Enclose the left half of a leg trainer's drive housing, which also contains mains parts. Datum: machine's middle plane, floor, and y to the rear with the mast's foot at y = 51.

- Crank axis: y = -113, height 333. A fixed hub, 48 across, ends 50 from the middle; screw heads near it reach 45.3. The crank's inner face passes at 60.5, sweeping a 115 radius; fingers need 10.
- M4 fixings: on the base at y = -163 and 185, height 92, 53.5 out; on the drive's plate at y = -134, height 373, 43 out. These are separate weldments.
- Base top: height 68. An 80 × 50 mast leaves at the top, leaning 21° forward.
- Mains inlet, 50 × 31, across the middle plane at y = 237, height 114.
- M20 cable connector in the rear slope, y = -14, 30 out, height 474.

The right half laps over this one. Wiped daily. 200 a year, with no money for a large mould.

At 200 a year a half-metre shell has to come from a cheap one-sided tool, so it is vacuum formed, then routed and drilled. The sheet is flame-retardant ABS, because of the mains parts inside. The nominal wall is 2.5, and 3° of draft lets it off the tool.

The crank decides the side's shape. The wall lies 63 out at the base and leans in by 1°, which would put it 58.4 out at the crank axis, but a round recess of 127 radius brings it in to 49.5. That leaves 11 to the crank outside and 1.7 to the screw heads inside. The hub shows through a 51 mm hole.

The fixings belong to two weldments, whose positions vary against each other. The M4 screws therefore pass 7 mm holes under wide washers, in dimples formed down to each support. For the same reason the lower edge stays 1.5 above the base, and the notch round the mast has 1.5 of play.

The rim ends plainly at the middle plane, under the other half's lap. A notch clears the inlet, and a 20.5 hole takes the connector.

The part in build123d (millimetres):

```python
"""Left lower cover. x runs to the rear (the brief's y), y up from the floor, and z to the right from the middle plane, so this half lies at negative z."""

import functools
import math
from build123d import *

base_top = 68
tab_x = 53.5
tab_z, tab_ys = 92, (-163, 185)
lean, mast_y = 21, 51
mast_w = 80
mast_d = 50
column_w = 70
crank_ahead = 58
leg_s = 306
gap = column_w / 2  # from the middle to each side plate
hub_d = 48
leg_post = (-5, 45)
leg_post_l = 8
cover_wall, cover_draft, cover_play = 2.5, 3, 0.3
floating_hole, housing_lift, housing_play = 7, 1.5, 1.5
band_from, band_to, band_ramp, run_on = -16, 12, 30, 8
housing_corners = [(-227, 31), (260, 32), (222, 167, 60), (62, 392, 300), (-111, 577, 18), (-171, 554, 18), (-174, 226, 150)]
housing_x, housing_taper, housing_edge = 63, 1, 12
recess_x, recess_r, recess_slope, recess_blends = 49.5, 127, 35, (8, 14)
tab_floor_x, post_floor_x = tab_x + cover_wall, gap + leg_post_l + cover_wall  # the dimples' floors; the screw under the crank lies below the recess
neck_d, neck_from, neck_to, neck_x, neck_r = 83, 516, 550, 57, 15
housing_dimple = (15, 25)
housing_fitting = (112, -30)
fitting_hole = 20.5
inlet_notch = (53, 36)
notch_r = 4
inlet_along = 85
inlet_inset = 4
CUT = Mode.SUBTRACT


def sin(degrees):
    return math.sin(math.radians(degrees))


def cos(degrees):
    return math.cos(math.radians(degrees))


def tan(degrees):
    return math.tan(math.radians(degrees))


def angle_of(x, y):
    return math.degrees(math.atan2(y, x))


def track(corners, inset=0, closed=True):
    """Lines and arcs through corners (x, y) or (x, y, radius), moved to their left by inset."""
    points, turns = [Vector(*c[:2]) for c in corners], []
    for k, corner in enumerate(corners):
        into, out = points[k] - points[k - 1], points[(k + 1) % len(points)] - points[k]
        if not closed:
            into, out = out if k == 0 else into, into if k == len(points) - 1 else out
        into, out = into.normalized(), out.normalized()
        half = angle_of(into.dot(out), into.cross(out).Z) / 2
        left = Vector(-into.Y - out.Y, into.X + out.X).normalized()
        at, way = points[k] + left * (inset / cos(half)), math.copysign(1, half)
        r = corner[2] - inset * way if len(corner) > 2 else 0
        back = r * tan(abs(half))
        turns.append([at - into * back, at + left * (way * r * (1 / cos(half) - 1)), at + out * back] if r > 0 else [at])
    edges = []
    for k, turn in enumerate(turns):
        if len(turn) == 3:
            edges.append(Edge.make_three_point_arc(*turn))
        ahead = turns[(k + 1) % len(turns)][0]
        if (closed or k < len(turns) - 1) and (ahead - turn[-1]).length > 1e-6:
            edges.append(Edge.make_line(turn[-1], ahead))
    return edges


def upward(edges):
    face = Face(Wire(edges))
    return face if face.normal_at().Z > 0 else -face


def outline(corners, inset=0):
    """The face inside rounded corners."""
    return upward(track(corners, inset))


def rod(d, z0, z1, on=Plane.XY, mode=Mode.ADD):
    """A round length from z0 to z1 on a plane's axis."""
    with BuildSketch(on.offset(z0)) as round_section:
        Circle(d / 2)
    extrude(round_section.sketch, amount=z1 - z0, mode=mode)


def block(xs, ys, zs, on=Plane.XY, mode=Mode.ADD, r=0):
    """A block between two values on each axis, its upright edges rounded by r."""
    corners = [(xs[0], ys[0], r), (xs[1], ys[0], r), (xs[1], ys[1], r), (xs[0], ys[1], r)]
    extrude(on.offset(zs[0]) * outline(corners), amount=zs[1] - zs[0], mode=mode)


def both(half):
    return -half, half


def facing(at, out):
    return Plane(origin=at, z_dir=out)


SIDE = Plane.YZ.location
COLUMN = SIDE * Pos(mast_y, base_top) * Rot(0, 0, lean)
LEG = COLUMN * Pos(-crank_ahead, leg_s)
UPRIGHT = Rot(-90, 0, 0)  # turns a piece's z on to a frame's y
leg_axis = (SIDE.inverse() * LEG).position


def housing_wall(k, along, inset=0):
    """A place on the housing's outline, along its edge from corner k: x along the edge, y inward."""
    a, b = housing_corners[k], housing_corners[k + 1]
    return Pos(a[0], a[1]) * Rot(0, 0, angle_of(b[0] - a[0], b[1] - a[1])) * Pos(along, inset)


def in_wall(place, z):
    """A place for a connector in the left cover's drafted wall, its own z pointing outward."""
    return place * Pos(0, -z * tan(cover_draft), z) * Rot(90 + cover_draft, 0, 0)


HOUSING_FITTING = in_wall(housing_wall(3, housing_fitting[0]), housing_fitting[1])
INLET = housing_wall(1, inlet_along, inlet_inset) * Rot(90, 0, 0)


def drafted(corners, inset, z0, z1, slope=cover_draft):
    extrude(Pos(0, 0, z0) * outline(corners, inset + z0 * tan(cover_draft)), amount=z1 - z0, taper=slope)


def dimples(body, places, floor, inset, d, slope):
    for x, y in places:
        r = d / 2 + inset * tan(45 - slope / 2)
        with Locations((x, y, floor - inset)):
            Cone(r, r + 15 * tan(slope), 15, align=(Align.CENTER, Align.CENTER, Align.MIN), mode=CUT)
    cones = [f for f in body.faces().filter_by(GeomType.CONE) if abs(f.bounding_box().min.Z - floor + inset) < 0.01]
    fillet([e for f in cones for e in f.edges() if e.bounding_box().min.Z > floor - inset + 1], 4 - inset)


def seam_band(corners, inset):
    """The step by which the right cover laps over the left one."""
    knee = band_to - inset * tan(band_ramp / 2)
    drafted(corners, inset - cover_wall - cover_play, band_from - run_on, knee)
    drafted(corners, inset - cover_wall - cover_play, knee, knee + 7, band_ramp)


def neck_corners():
    box = [(-neck_d / 2, neck_from), (neck_d / 2, neck_from), (neck_d / 2, neck_to), (-neck_d / 2, neck_to)]
    return [(*tuple((SIDE.inverse() * COLUMN * Pos(*c)).position)[:2], neck_r) for c in box]


@functools.cache
def housing_body(inset, lapped):
    """Half of the lower housing as a solid, inset from its outer face, running on past its rim and its foot."""
    start = band_from - run_on
    with BuildPart() as neck:
        drafted(neck_corners(), inset, start, neck_x - inset)
        fillet(neck.faces().sort_by(Axis.Z)[-1].edges(), housing_edge - inset)
    with BuildPart() as body:
        drafted(housing_corners, inset, start, housing_x + 5)
        split(bisect_by=facing((0, base_top, housing_x - inset), (0, sin(housing_taper), cos(housing_taper))), keep=Keep.BOTTOM)
        r = recess_r + inset * tan(recess_slope / 2)
        with BuildSketch(Plane(leg_axis, (1, 0, 0), (0, -1, 0))):
            add(outline([(0, recess_x - inset), (r, recess_x - inset, recess_blends[0] + inset), (r + 25 / tan(recess_slope), recess_x + 25 - inset), (0, recess_x + 25 - inset)]))
        revolve(axis=Axis(leg_axis, (0, 0, 1)), mode=CUT)
        walls = {e for f in body.faces() if f.bounding_box().min.Z < 0 for e in f.edges()}
        side = max(body.faces().filter_by(GeomType.PLANE), key=lambda f: f.center().Z)
        fillet([e for e in side.edges() if e not in walls], recess_blends[1] - inset)
        walls = {e for f in body.faces() if f.bounding_box().min.Z < 0 for e in f.edges()}
        fillet([e for e in walls if e.bounding_box().min.Z > 0 and e.bounding_box().max.Y > base_top], housing_edge - inset)
        add(neck.part)
        dimples(body, housing_screws()[:2], tab_floor_x, inset, *housing_dimple)
        dimples(body, housing_screws()[2:], post_floor_x, inset, *housing_dimple)
        if lapped:
            seam_band(housing_corners, inset)
            seam_band(neck_corners(), inset)
    return body.part


def half_shell(body, side):
    """The formed skin of one side, cut at its rim."""
    outer, inner = body(0, side > 0), body(cover_wall, side > 0)
    with BuildPart() as shell:
        add(outer)
        add(inner, mode=CUT)
        split(bisect_by=Plane.XY.offset(band_from if side > 0 else 0))
    return shell.part if side > 0 else shell.part.mirror(Plane.XY)


def housing_screws():
    return [(y, tab_z) for y in tab_ys] + [tuple((SIDE.inverse() * LEG * Pos(*leg_post)).position)[:2]]


side = -1

skin, column = half_shell(housing_body, side), Plane(SIDE.inverse() * COLUMN * UPRIGHT)
with BuildPart() as cover:
    add(skin)
    split(bisect_by=facing((0, base_top + housing_lift, 0), (0, 1, 0)))
    block(both(mast_d / 2 + housing_play), both(mast_w / 2 + housing_play), (neck_to - 9, neck_to + 9), column, CUT, notch_r)
    block(both(inlet_notch[0] / 2), (-inlet_notch[1] / 2 - 8 * (side > 0), inlet_notch[1] / 2), (-2, 12), Plane(INLET), CUT, notch_r)
    with BuildSketch():
        with Locations(leg_axis):
            Circle(hub_d / 2 + housing_play)
        with Locations(*housing_screws()):
            Circle(floating_hole / 2)
    extrude(amount=side * (housing_x + 5), mode=CUT)
    if side < 0:
        rod(fitting_hole, -6, 2, Plane(HOUSING_FITTING), CUT)

result = cover.part
```
